- Connects an upright live bar at the rear of an outdoor meter cabinet to a contact plate of the meter socket in front: 200 A continuous.
- Datum: an M6 stud on the bar's front face, pointing forward. The bar reaches 25 mm inward and 15 mm outward of it.
- The contact plate's rear face is 104.5 mm forward. Its 6.6 mm hole is 28.5 mm inward, at the same height; the plate is 26 mm wide. The joint there is tightened from the front.
- The nut on the bar is also tightened from the front.
- An earthed wall stands 29 mm outward. Keep 12.7 mm from it.
- An insulating support grips the bar below each stud. Its top is 13.5 mm below the stud, and it stands 11 mm forward of the bar's front face.
- Each socket has one strap on its left and one on its right. The breaker limits a short circuit to a 30 kA peak.
- 18,000 a year, the same part on both sides.

A Z-shaped strap bridges the 104.5 mm in depth and the 28.5 mm sideways. It is 25 x 3 mm tinned copper, which carries 200 / 75 = 2.7 A/mm². For 18,000 a year I stamp and bend it in a progressive die.

The leg runs back just beside the contact plate's edge, and the foot points outward from there. The stud and its nut therefore lie clear of the plate, open to a socket wrench from the front. A 14 mm washer on the foot stays 3 mm off the bend. The foot ends 13 mm outward of the stud, 16 mm from the earthed wall. Its lower edge is 12.5 mm below the stud, 1 mm above the bar's support, so the strap can't be made much wider.

The foot has a 7 mm hole for the bar's stud. The pad gets its own M6 stud, pressed in from behind, so that only a nut is needed in front.

In a short circuit the two legs, 101 mm apart, repel with 1.8 kN/m. As a simple span that bends a leg with 1.8 x 101.5² / 8 / 37.5 = 62 MPa.

The strap is symmetrical about its middle line; turned round, it fits the other side.

The model, in FreeCAD:

```python
"""Strap from the upright live bar (the riser) to the contact plate.

X runs outward from the meter's centre, midway between a socket's two straps; Y runs along the bar, and Z forward from its front face.
The bar's stud, the brief's datum, is at x = 65, y = 0.
"""

import FreeCAD as App
import Part
from FreeCAD import Vector

DEPTH = 194
SHEET = 1.5  # 16 gauge; inside bend radii are one thickness
BACK_Y = DEPTH - SHEET
SEAT_Y = 33
JAW_SPAN = 73
JAW_AT = JAW_SPAN / 2
BAR = 3  # jaw plates and straps
BAR_CORNER = BAR / 2
PLATE_W = 26
BUS_HOLE = 7
STUD = 6
RISER_T = 10
RISER_STAND = 45
TAP_AT = 65
TAP_END = 13
RISER_Y = BACK_Y - RISER_STAND - RISER_T  # front face
LINE_STRAP_W, LINE_STRAP_LEG = 25, 49


def fillet_bends(strip, corners, radius):
    """Rounds the edges along y whose middles lie at the corners."""
    edges = [e for e in strip.Edges if any((e.CenterOfMass - c).Length < 1e-4 for c in corners)]
    return strip.makeFillet(radius, edges)


def round_ends(strip, t, radius):
    """Rounds the corners at both ends of a bent strip."""
    edges = [e for e in strip.Edges if isinstance(e.Curve, Part.Line) and abs(e.Length - t) < 1e-4]
    return strip.makeFillet(radius, edges)


pad = RISER_Y - SEAT_Y - BAR
start, end = JAW_AT - PLATE_W / 2, TAP_AT + TAP_END

# Section in (x, z): one face, then the other, a thickness away
near = [Vector(start, 0, pad), Vector(LINE_STRAP_LEG, 0, pad), Vector(LINE_STRAP_LEG, 0, 0), Vector(end, 0, 0)]
far = [
    Vector(start, 0, pad + BAR),
    Vector(LINE_STRAP_LEG + BAR, 0, pad + BAR),
    Vector(LINE_STRAP_LEG + BAR, 0, BAR),
    Vector(end, 0, BAR),
]
section = Part.Face(Part.makePolygon(near + far[::-1] + near[:1]))
section.translate(Vector(0, -LINE_STRAP_W / 2, 0))
strap = section.extrude(Vector(0, LINE_STRAP_W, 0))

strap = fillet_bends(strap, [far[1], near[2]], 2 * BAR)  # outside of the bends
strap = fillet_bends(strap, [near[1], far[2]], BAR)  # inside of the bends
strap = round_ends(strap, BAR, BAR_CORNER)

stud_hole = Part.makeCylinder(STUD / 2, BAR + 2, Vector(JAW_AT, 0, pad - 1))
tap_hole = Part.makeCylinder(BUS_HOLE / 2, BAR + 2, Vector(TAP_AT, 0, -1))
strap = strap.cut(stud_hole).cut(tap_hole)

result = strap
Part.show(result)
```
